Copper jaws in a 100 A plug joint need a spring that presses them onto a 3 mm blade with 30 to 65 N, and keeps doing so when warm. The pair of jaws is 12 mm wide; over the contacts its outer faces stand 6.2 mm apart when empty and 7.0 with the blade in. The spring is pushed on from behind while a mandrel holds the jaws closer together than that; the set then goes onto posts that part them, in a plastic pocket at least 10.6 mm across that reaches 10.7 mm behind the jaws' centre line and 6.3 mm in front of it, between ribs 13.6 mm apart. The spring must already press on the empty jaws; 24,000 are needed a year.

Copper loses its spring when warm, so the force comes from a U-shaped clip of stainless 301 that straddles the jaws. Strip 0.6 mm thick and 13 mm long fits between the ribs.

The legs press 10.1 mm from the clip's back. Bending of leg, rounded corner and back together gives about 74 N/mm per leg. The clip is formed 0.6 mm further shut than it sits on empty jaws, or 0.3 mm a leg, so it starts at 22 N. The blade opens each leg by another 0.4 mm and brings it to 52 N, within the 30 to 65 N.

The stress at the back is then 52 x 10.1 / (13 x 0.6²/6) = 673 MPa, which full-hard strip can keep up. Formed 1.2 mm further shut, the clip would press the blade with 74 N, which is 9 N too much, at 958 MPa, about the yield of full-hard strip. The model below shows the clip as it sits on empty jaws, with its legs 6.2 mm apart inside over the contacts; it is formed with them 5.6 mm apart there. The bends have a 2.4 mm radius, four thicknesses, and lie across the grain so they don't crack. The legs' tips flare by 6 degrees to slide over the jaws.

The part in OpenSCAD (millimetres):

```openscad
// Jaw spring, drawn as it sits on empty jaws.
// It is formed 0.6 further shut over the contacts, 0.3 a leg: 5.6 between the legs when free.
// The jaws' centre line is at y = BLADE_Y, 3.5 in front of the origin; +y points to the back.

$fn = 96;

BLADE_Y = -3.5;
BLADE_T = 3;
JAW_W = 12;
JAW_T = 1.5;
CONTACT_X = 34.5;
CONTACT_H = 0.5;
POST_X = 22;
POST_L = 3;
POST_H = 3.3;
CLIP_T = 0.6;
CLIP_L = 13;
CLIP_R = 2.4;
CLIP_Y = 6.6;
CLIP_ANGLE = 4;
LIP_ANGLE = 6;

function reversed(list) = [for (i = [len(list) - 1 : -1 : 0]) list[i]];

function both_sides(half) = concat([for (p = reversed(half)) [p.x, -p.y]], half);

function direction(a, b) = (b - a) / norm(b - a);

function normal(d) = [-d.y, d.x];

// The rounded corner b between a and c, shifted to the left by side.
function bend(a, b, c, radius, side) =
    let (
        d = direction(a, b),
        e = direction(b, c),
        turn = atan2(cross(d, e), d * e),
        r = sign(turn) * radius,
        centre = b - d * radius * tan(abs(turn) / 2) + r * normal(d),
        start = atan2(d.y, d.x),
        steps = ceil(abs(turn) * $fn / 360)
    )
    [for (i = [0 : steps])
        let (h = start + turn * i / steps)
        centre + (side - r) * [-sin(h), cos(h)]];

// The bent line, shifted to the left by side, with square ends.
function edge(line, radius, side) =
    let (n = len(line))
    concat(
        [line[0] + side * normal(direction(line[0], line[1]))],
        [for (i = [1 : n - 2])
            each bend(line[i - 1], line[i], line[i + 1], radius, side)],
        [line[n - 1] + side * normal(direction(line[n - 2], line[n - 1]))]
    );

// The section of a strip that is bent along its middle line.
module bent(line, thickness, radius) {
    r = radius + thickness / 2;
    polygon(concat(
        edge(line, r, -thickness / 2),
        reversed(edge(line, r, thickness / 2))
    ));
}

JAW_Z = (BLADE_T + JAW_T) / 2 + CONTACT_H;
JAW_SLOPE = (BLADE_T / 2 + CONTACT_H - POST_H / 2) / (CONTACT_X + POST_X + POST_L / 2);
CLIP_Z = JAW_Z + (JAW_T + CLIP_T) / 2 - 2 * CONTACT_X * JAW_SLOPE;
CLIP_LINE = both_sides([
    [CLIP_Y, CLIP_Z + (CLIP_Y - BLADE_Y) * tan(CLIP_ANGLE)],
    [BLADE_Y, CLIP_Z],
    [BLADE_Y - JAW_W / 2, CLIP_Z + JAW_W / 2 * tan(LIP_ANGLE)]
]);

module spring() {
    rotate([90, 0, 90])
        linear_extrude(height = CLIP_L, center = true)
            bent(CLIP_LINE, CLIP_T, CLIP_R);
}

spring();
```
